Twelve cables, in a bundle 42 mm thick, rise through the middle of a robot's oil-filled base gearbox. Keep the oil off them.

Take the top of the column's iron floor as datum and measure downward. The floor is 34 mm thick and has a 90 mm bore; your part is held there and turns with the column. The gearbox's carrier, below it, stands still. Its narrowest bore is 96 mm, from 121 to 186 mm down. Directly under that sits a lip seal for an 88 mm shaft, from 186 to 198 mm down, which must run on your part.

The column turns ±185° at up to 123°/s, and the cables twist and rub inside. Above the floor, stay within 8 mm of height and 96 mm across. We build 1,500 robots a year.

A plain sleeve, fixed at the top and sealed at the bottom, separates cables and oil.

The seal sets the outside at 88 mm, which leaves 4 mm all round in the gearbox's narrowest bore. An 80 mm bore leaves a 4 mm wall and nearly twice the bundle's width for the cables to twist in. The tube ends 204 mm below the floor's top, 6 mm past the seal.

At the top it widens to 90.08 mm over the floor's full 34 mm: a press fit of 0.08 mm that holds the tube and closes the joint. A 94 mm collar, 5 mm high, stops it at the right depth.

It is turned from S355 tube, and its seats are ground. The seal's rubbing speed is only π × 0.088 × 20.5 / 60 = 0.09 m/s, so the track needs no hardening. Both ends of the bore are chamfered where the cables pass.

The lower end has to enter the seal. An outside chamfer of 0.5 mm would narrow the tip only to 87 mm, and the lip, which is a millimetre or two under 88 mm at rest, could catch there, fold over and leak. So the last 5 mm taper outside to 83.5 mm, about 24° to the axis, and a 2 mm radius, polished after grinding, runs the taper into the track without a sharp edge. Taper and radius end over 0.5 mm short of the seal and leave over 1 mm of wall at the tip.

The model, in CadQuery:

```python
"""Cable tube. Z points up, and the top of the column's floor is at z = 420."""

import cadquery as cq

TIGHT = 0.02
DECK = 228
GEAR_ROOF = 386
COLUMN_FLOOR = 420
TUBE_D = 90

start, end = DECK - 12, COLUMN_FLOOR + 5
edge = 0.5
tube_r = TUBE_D / 2 - 1
seat_r = TUBE_D / 2 + 2 * TIGHT
flange_r = 94 / 2
bore_r = 80 / 2
lead_in_end = start + 5

profile = [
    (83.5 / 2, start),  # the seal's lip slides on over this taper
    (tube_r, lead_in_end),
    (tube_r, GEAR_ROOF),
    (seat_r - edge, GEAR_ROOF),
    (seat_r, GEAR_ROOF + edge),
    (seat_r, COLUMN_FLOOR),
    (flange_r - edge, COLUMN_FLOOR),
    (flange_r, COLUMN_FLOOR + edge),
    (flange_r, end - edge),
    (flange_r - edge, end),
    (bore_r + edge, end),
    (bore_r, end - edge),
    (bore_r, start + edge),
    (bore_r + edge, start),
]

result = (
    cq.Workplane("XZ")
    .polyline(profile)
    .close()
    .revolve(360, (0, 0, 0), (0, 1, 0))
    .edges(cq.selectors.BoxSelector((-1, -1, lead_in_end - 1), (1, 1, lead_in_end + 1)))
    .fillet(2)
)
```
